Two of these carry the robot's laser platform, one on each side; 40 a year. All stations lie on one straight line, measured from the front guide rod.

- Guide bushes at 0 and 780 mm: 38 mm outside, 40 mm long below a flange
- Jack nuts at 100 and 680: spigot 46 mm, 36 mm long; flange 76 mm with four M6 screws on a 62 mm circle
- Rubber mounts at −140, 190 and 590: 50 mm across, M10 studs 20 mm long, standing on top
- At 780, two inductive switches with 8 mm range on all metals, aluminium too, look at the part's side from 44 mm off the line

The guide rods alone must locate the platform, not the jacks. If one end stop is met first, a jack may push with its full 10 kN, 100 mm from the stop. Keep the moving mass low. Dust and damp.

Everything sits on one line, so a plain flat bar does the job: 80 × 40 mm, 1,000 mm long. The width covers the 76 mm nut flanges and brings the side to 4 mm from the switches. The height equals the bushes' length.

The worst section is at a nut's hole, where 33.5 mm of width remains. A jack pushing 10 kN at 100 mm from the stop bends it with at most 1 kN m, or 112 MPa. Aluminium 6061-T6 stands that and weighs a third of steel.

The bushes are pressed into 38 mm holes. The nuts' holes are 46.5 mm, so each spigot has 0.25 mm all round and the rods decide where the bar runs. Nuts and mounts screw into blind M6 and M10 threads from above.

The bar is sawn from stock and keeps its faces. All four seats are cut in one set-up, because their spacing decides whether the bushes bind. Anodising guards against damp.

CAD program (CadQuery, mm):

```python
"""Lift bar. The origin is the middle of its underside; the front guide rod is at y = -330, and the stations count from there toward +y.
The constants ending in _Y are places along the robot; the bar's middle is at LIFT_BAR_Y."""

import math
import cadquery as cq

PITCH = {3: 0.5, 4: 0.7, 5: 0.8, 6: 1, 8: 1.25, 10: 1.5, 12: 1.75, 16: 2}
CORE = {3: 2.5, 4: 3.3, 5: 4.2, 6: 5, 8: 6.8, 10: 8.5, 12: 10.2, 16: 14}
LIFT_BEARERS_Y = (-880, -100)
JACKS_Y = (-780, -200)
NUT_D = 46
NUT_PCD = 62
BUSH_D = 38
LIFT_BAR = (80, 1000, 40)
LIFT_BAR_Y = -550
HEAD_BEAM_Y = -1000
LASER_BEAMS_Y = (-690, -290)
MOUNTS_Y = (HEAD_BEAM_Y - 20, *LASER_BEAMS_Y)


def stations(ys):
    return [(0, y - LIFT_BAR_Y) for y in ys]


def tap(points, size, depth):
    """Blind threads; the core hole runs three pitches deeper."""
    return points.cboreHole(CORE[size], size, depth, depth + 3 * PITCH[size])


width, length, height = LIFT_BAR
nut_square = NUT_PCD / math.sqrt(2)

bar = (
    cq.Workplane("XY")
    .box(width, length, height, centered=(True, True, False))
    .faces(">Z")
    .workplane(origin=(0, 0, height))
    .pushPoints(stations(LIFT_BEARERS_Y))
    .hole(BUSH_D)
    .pushPoints(stations(JACKS_Y))
    .hole(NUT_D + 0.5)
)
bar = tap(
    bar.pushPoints(stations(JACKS_Y)).rect(nut_square, nut_square, forConstruction=True).vertices(), 6, 15
)
bar = tap(bar.pushPoints(stations(MOUNTS_Y)), 10, 22)

result = bar
```
